A mower's cutting motor hangs in a round cup, 66.4 mm across, that passes through a 116 mm hole in the sealed body's floor, and this part keeps hose water out of the gap between them. Taking the hole's centre on the floor's underside as datum, the cup moves from 20 mm down to 24 mm up and shifts up to 3.7 mm forward as it goes; a flat steel ring of 59 to 72 mm radius closes to 1.6 mm from the floor on six studs, 5.4 mm thick, on a 132 mm circle. The deck weighs only 15 N and must sink by its own weight, so resistance at either end of travel may not exceed 5 N, and 30,000 a year are needed for outdoor use.

A flat membrane would go taut: at full travel the edges stand about 33 mm apart along the slope. I fold the wall into two crests with a valley between, which gives over 40 mm of rubber in the same ring, so it unrolls instead of stretching. The folds are only 0.85 to 0.95 mm thick and 11 mm high in all. I estimate 4 N at either end of travel, to be tested.

The neck is a 2 mm sleeve with a 66.2 mm bore, snug on the cup and long enough for a 7 mm band clamp. Outside, a 1 mm flange slips over the studs. It alone wouldn't fill the 1.6 mm gap, so a narrow bead brings the height to 2.2 mm and is squeezed by 0.6. A narrow bead seals with little force on the ring.

EPDM stands sun and water. The folds lie along the mould's pull, so the part is pressed in a simple two-part tool.

CAD program (build123d, mm):

```python
"""Bellows. Thin, low folds: they resist with about 4 N at either end of the travel, just over a quarter of the deck's weight.

The hole's centre on the floor's underside lies at (0, 0, 100), not at the origin; z points up.
"""

import math
from build123d import *

DRAFT = 1
TRAY_Z = 100
CUP_R = 33
RING_R = 66
RING_EDGE = 72
RING_Z = TRAY_Z - 1.6
RING_STUD = 5.4
FLANGE_T, BEAD_R, BEAD_H, BEAD_W = 1, 61.5, 2.2, (1.2, 0.4)  # the bellows' flange, and its sealing bead: height with the flange, width at root and tip


def outline(corners, inset=0.0):
    """A closed wire through corners (x, y, radius), its sides moved in by inset."""
    points = [Vector(c[0], c[1]) for c in corners]
    ahead = lambda row: zip(row, row[1:] + row[:1])
    hand = math.copysign(1, sum(a.cross(b).Z for a, b in ahead(points)))
    ways = [(b - a).normalized() for a, b in ahead(points)]
    inward = [Vector(-w.Y, w.X) * hand for w in ways]
    points = [p + (inward[k - 1] + inward[k]) * (inset / (1 + inward[k - 1].dot(inward[k]))) for k, p in enumerate(points)]
    sides, ends, edges = [(b - a).length for a, b in ahead(points)], [], []
    for k, (p, corner) in enumerate(zip(points, corners)):
        reach = 0
        if len(corner) > 2 and corner[2]:
            radius = max(corner[2] - inset * math.copysign(1, ways[k - 1].cross(ways[k]).Z * hand), 0.4)
            reach = min(radius * math.tan(math.radians(ways[k - 1].get_angle(ways[k])) / 2), 0.48 * sides[k - 1], 0.48 * sides[k])
        ends.append((p - ways[k - 1] * reach, p + ways[k] * reach))
    for k, ((a, b), (c, _)) in enumerate(ahead(ends)):
        if (b - a).length:
            edges.append(Edge.make_tangent_arc(a, ways[k - 1], b))
        edges.append(Edge.make_line(b, c))
    return Wire(edges)


def sketch(corners, z=0, inset=0, on=Plane.XY):
    return on.offset(z) * Face(outline(corners, inset))


def section(corners):
    """Half of a round piece, as corners (radius, z)."""
    return sketch(corners, on=Plane.XZ)


def lean(height, draft=DRAFT):
    return abs(height) * math.tan(math.radians(draft))


def peg(x, y, z0, z1, d, draft=0.0):
    """A round boss or core pin of diameter d at z0, widening by the draft toward z1."""
    base = Plane((x, y, z0), (1, 0, 0), (0, 0, z1 - z0))
    return Solid.make_cone(d / 2, d / 2 + math.copysign(lean(z1 - z0, draft), draft), abs(z1 - z0), base) if draft else Solid.make_cylinder(d / 2, abs(z1 - z0), base)


def circle(radius, count, start=0, x=0, y=0):
    return [(x + radius * math.cos(a := math.radians(start + k * 360 / count)), y + radius * math.sin(a)) for k in range(count)]


CUT = Mode.SUBTRACT
BELLOWS_NECK = CUP_R + 0.1

r, t, aside, z, high, low = BELLOWS_NECK, 0.85, 0.7, TRAY_Z, TRAY_Z + 5.5, TRAY_Z - 5.5
under = [(r + 2, z - 4), (r + 5, high - t, 1.3), (r + 8.5, high - t, 1.3), (r + 11.5, low, 2.15), (r + 16, low, 2.15), (r + 18.3, high - 1 - t, 1), (r + 20.9, high - 1 - t, 1), (r + 22.6, RING_Z)]
over = [(x + way * aside, y + t, *[bend + t * crest for bend in bends]) for (x, y, *bends), way, crest in zip(under[1:-1], (-1, 1, 1, -1, -1, 1), (1, 1, -1, -1, 1, 1))]
flange, (root, tip) = RING_Z + FLANGE_T, BEAD_W
bead = [(BEAD_R + root / 2, flange), (BEAD_R + tip / 2, RING_Z + BEAD_H), (BEAD_R - tip / 2, RING_Z + BEAD_H), (BEAD_R - root / 2, flange)]
with BuildPart() as bellows:
    revolve(section([(r, z - 14), (r + 2, z - 14), *under, (RING_EDGE, RING_Z), (RING_EDGE, flange), *bead, (r + 23.2, flange), *reversed(over), (r + 1.1, z - 3.7), (r, z - 4.5)]), Axis.Z)
    add([peg(x, y, z - 3, z + 2, RING_STUD + 0.2) for x, y in circle(RING_R, 6, 30)], mode=CUT)

result = bellows.part
```
